Two jaws slide in this housing, each driven by its own double-ended piston. From the centre of the mounting face, with y along the travel and z up, the piston axes lie at x ±9, z -17; the pistons suit a 12 mm bore and run up to 50.5 mm in from the ends of a 141 mm long cylinder. Each jaw is 38.5 long, with a 27.94 wide stem and tongues 35.6 wide and 3.94 thick, their top at z -34.03. It travels 37.5, and its outer end reaches y ±77.5. A 5 mm square lug on each jaw's rack reaches up to its piston rod. Each rod also carries an 11 mm ring magnet for the position switches, which runs up to 53.6 mm in from the cylinder's end. A pinion turns at x 0, y 0 between the racks. Air at up to 6.9 bar enters at (0, -6) and (-5.3, 6), and must reach both ends. End covers reach down to z -29. One finger may push with 80 N, 83.5 below the tongues' middle. Position switches of 5.1 x 6.4 mm go in the sides. 300 a year.

Nearly everything here runs lengthwise, so I extrude it: 300 bodies of 155 mm use about 47 m of 6063 a year. The section of 45 x 42.5 mm includes the T-slot, two bore cores, two air galleries and the switch slots. One gallery is flat, 13.6 x 3 mm, which a drill couldn't make; its width lets the same end cover meet it at either end.

An extrusion isn't true enough for seals or jaws. The guide is milled, and the 11 mm cores are reamed to 12 for 51.3 mm from each end, just past the pistons' travel. Between the bores 6 mm of metal remains, and 2.5 mm to the switch slots.

The ends are cut back to 141 mm above, while the rails keep 155, so an open jaw is carried over its full length. Slots of 46 x 6 mm let the lugs travel. Hard anodising of 25 µm gives jaws and pistons a wear surface.

The part in build123d (millimetres):

```python
"""Gripper body."""

import math
from build123d import *

PRESS = -0.02
LEAD = 0.3  # lead-in chamfers
REAM_STOCK, REAM_ROOM = 0.2, 0.7
PITCH = {2: 0.4, 3: 0.5, 4: 0.7, 5: 0.8, 6: 1.0}
TAP_ROOM = 2  # pitches of drilled hole under a thread
TILT = 45
SLOPE = math.sin(math.radians(TILT))
VALVE_PITCH = 7.5
PORT_STEP = VALVE_PITCH * SLOPE
PORTS = [(0, -6), (-PORT_STEP, 6)]  # on the mounting face: to the round gallery, to the flat gallery
BODY_W, BODY_L, BODY_H, RAIL_L, RAIL_CHAMFER = 45, 141, 42.5, 155, 2.5
RAIL_Z, RIB_W, RIB_Z = -29.5, 9.5, -33.8
SLOT_W, GROOVE_W, GROOVE_TOP, GROOVE_H = 28, 36, -34, 4
LIP_CHAMFER = 0.5  # clears the corner that the grinding wheel leaves on a jaw
BORE_D, BORE_X, BORE_Z, BORE_LEAD = 12, 9, -17, 0.5
CORE_D, BORE_DEPTH = 11, 51.3  # as extruded; reamed as far as the pistons run
BORE_STEPS = [(BORE_D, BORE_DEPTH), (11.8, BORE_DEPTH + REAM_ROOM), (11.6, 56)]  # reamed, bored true, and drilled for the magnet
SWITCH_SLOT_DEPTH = 5
SWITCH_MOUTH, SWITCH_SLOT_W, SWITCH_LIP = 5.2, 6.5, 1  # T-slot for drop-in cylinder switches, 5.1 by 6.4
LABEL_L, LABEL_H, LABEL_DEPTH, LABEL_R = 94, 3.5, 1, 2.6  # the rebate's round ends
GALLERY_D, ROUND_GALLERY_Z, FLAT_GALLERY_Z, BODY_PORT_D = 3, -3.5, -8.3, 2.5
VOID_D, VOIDS = 5, [(-17.7, -24.8), (17.7, -24.8)]  # even out the extrusion's walls
BASE_SCREWS = [(i * 16.5, j * 23) for i in (-1, 1) for j in (-1, 1)]
BASE_DOWELS = [(-16.5, 13), (16.5, -10)]  # uneven, so that the gripper seats only with its ports in line
BASE_THREAD, BASE_DOWEL_DEPTH = 9.2, 6
LUG_SLOT = (46, 6)
CAP_SCREWS, CAP_THREAD = [(-15.5, -4.7), (15.5, -4.7), (0, -21.5)], 8.2
AXLE_D = 3
AXLE_DEPTH = 5.8
BRIDGE_SEAT_L = 32
BRIDGE_SCREWS, BRIDGE_THREAD = [(0, -11.2), (0, 11.2)], 5
DOWN = (Align.CENTER, Align.CENTER, Align.MAX)
FLIP, HALF_TURN = Rot(0, 180, 0), Rot(0, 0, 180)


def turned(*points):
    """A solid of revolution about z through (radius, z) points."""
    with BuildPart() as part:
        with BuildSketch(Plane.XZ):
            with BuildLine():
                Polyline(*points, close=True)
            make_face()
        revolve(axis=Axis.Z)
    return part.part


def stepped(*steps, lead=0):
    """A hole of (diameter, depth) steps, widest first."""
    r = steps[0][0] / 2
    points, top = [(0, 0), (r + lead, 0)], lead
    for d, depth in steps:
        points += [(d / 2, -top)] if top else []
        points += [(d / 2, -depth)]
        top = depth
    return turned(*points, (0, -top))


def tapped(d, depth):
    return stepped((d, depth), (d - PITCH[d], depth + TAP_ROOM * PITCH[d]))


def reamed(d, depth):
    return stepped((d, depth), (round(d) - REAM_STOCK, depth + REAM_ROOM), lead=LEAD)


def sink(hole, places, face=Location(), turn=Location()):
    """Takes the hole out of the open part at each place on a face."""
    with Locations(*[face * Pos(*place) * turn for place in places]):
        add(hole, mode=Mode.SUBTRACT)


def side_notches(wide):
    with BuildSketch() as notches:
        with Locations((-BODY_W / 2, BORE_Z), (BODY_W / 2, BORE_Z)):
            SlotOverall(2 * SWITCH_SLOT_DEPTH, wide)
    return notches.sketch


def switch_slots():
    with BuildSketch() as slots:
        add(side_notches(SWITCH_SLOT_W))
        Rectangle(BODY_W - 2 * SWITCH_LIP, 2 * BODY_H, mode=Mode.INTERSECT)
        with Locations((-BODY_W / 2, BORE_Z), (BODY_W / 2, BORE_Z)):
            Rectangle(3 * SWITCH_LIP, SWITCH_MOUTH)
    return slots.sketch


def galleries():
    with BuildSketch() as voids:
        with Locations((0, ROUND_GALLERY_Z)):
            Circle(GALLERY_D / 2)
        with Locations((0, FLAT_GALLERY_Z)):
            SlotCenterToCenter(2 * PORT_STEP, GALLERY_D)
    return voids.sketch


def body_section(stock=0):
    """The extrusion's section, with stock on the guide's faces."""
    x, groove = SLOT_W / 2 - stock, (GROOVE_TOP - stock, GROOVE_TOP - GROOVE_H + stock)
    lip = LIP_CHAMFER + 2 * stock
    half = [(BODY_W / 2, 0), (BODY_W / 2, RAIL_CHAMFER - BODY_H), (BODY_W / 2 - RAIL_CHAMFER, -BODY_H), (x, -BODY_H), (x, groove[1] - lip), (x + lip, groove[1]),
            (GROOVE_W / 2 - stock, groove[1]), (GROOVE_W / 2 - stock, groove[0]), (x, groove[0]), (x, RAIL_Z - stock),
            (RIB_W / 2 + stock, RAIL_Z - stock), (RIB_W / 2 + stock, RIB_Z - stock)]
    with BuildSketch() as section:
        Polygon(*half[::-1], *[(-x, z) for x, z in half], align=None)
        add(switch_slots(), mode=Mode.SUBTRACT)
        add(galleries(), mode=Mode.SUBTRACT)
        with Locations(*VOIDS):
            Circle(VOID_D / 2, mode=Mode.SUBTRACT)
        with Locations((-BORE_X, BORE_Z), (BORE_X, BORE_Z)):
            Circle(CORE_D / 2, mode=Mode.SUBTRACT)
    return section.sketch


BODY_END = Plane.XZ.offset(BODY_L / 2).location

floor = Pos(0, 0, RAIL_Z)
with BuildPart() as body:
    extrude(Plane.XZ * body_section(), RAIL_L / 2, both=True)
    for turn in (Rot(0, 0, 0), HALF_TURN):
        # The rails run on under the caps
        with Locations(turn * BODY_END):
            Box(BODY_W, -RAIL_Z, RAIL_L, align=(Align.CENTER, Align.MAX, Align.MIN), mode=Mode.SUBTRACT)
        sink(stepped(*BORE_STEPS, lead=BORE_LEAD), [(-BORE_X, BORE_Z), (BORE_X, BORE_Z)], turn * BODY_END)
        sink(tapped(3, CAP_THREAD), CAP_SCREWS, turn * BODY_END)
        with BuildSketch(turn):
            with Locations((BODY_W / 2 - LABEL_DEPTH, 0)):
                RectangleRounded(4 * LABEL_R, LABEL_L, LABEL_R, align=(Align.MIN, Align.CENTER))
        extrude(amount=-LABEL_H, mode=Mode.SUBTRACT)
    with BuildSketch(floor):
        with Locations((-BORE_X, 0), (BORE_X, 0)):
            SlotOverall(*LUG_SLOT, rotation=90)
    extrude(amount=BORE_Z - RAIL_Z, mode=Mode.SUBTRACT)
    with Locations(floor):
        Box(RIB_W + 1, BRIDGE_SEAT_L, RAIL_Z - RIB_Z, align=DOWN, mode=Mode.SUBTRACT)
    sink(reamed(AXLE_D + PRESS, AXLE_DEPTH), [(0, 0)], floor, FLIP)
    sink(tapped(3, BRIDGE_THREAD), BRIDGE_SCREWS, floor, FLIP)
    sink(tapped(4, BASE_THREAD), BASE_SCREWS)
    sink(reamed(4 + PRESS, BASE_DOWEL_DEPTH), BASE_DOWELS)
    for port, z in zip(PORTS, (ROUND_GALLERY_Z, FLAT_GALLERY_Z)):
        sink(stepped((BODY_PORT_D, -z)), [port])

result = body.part
```
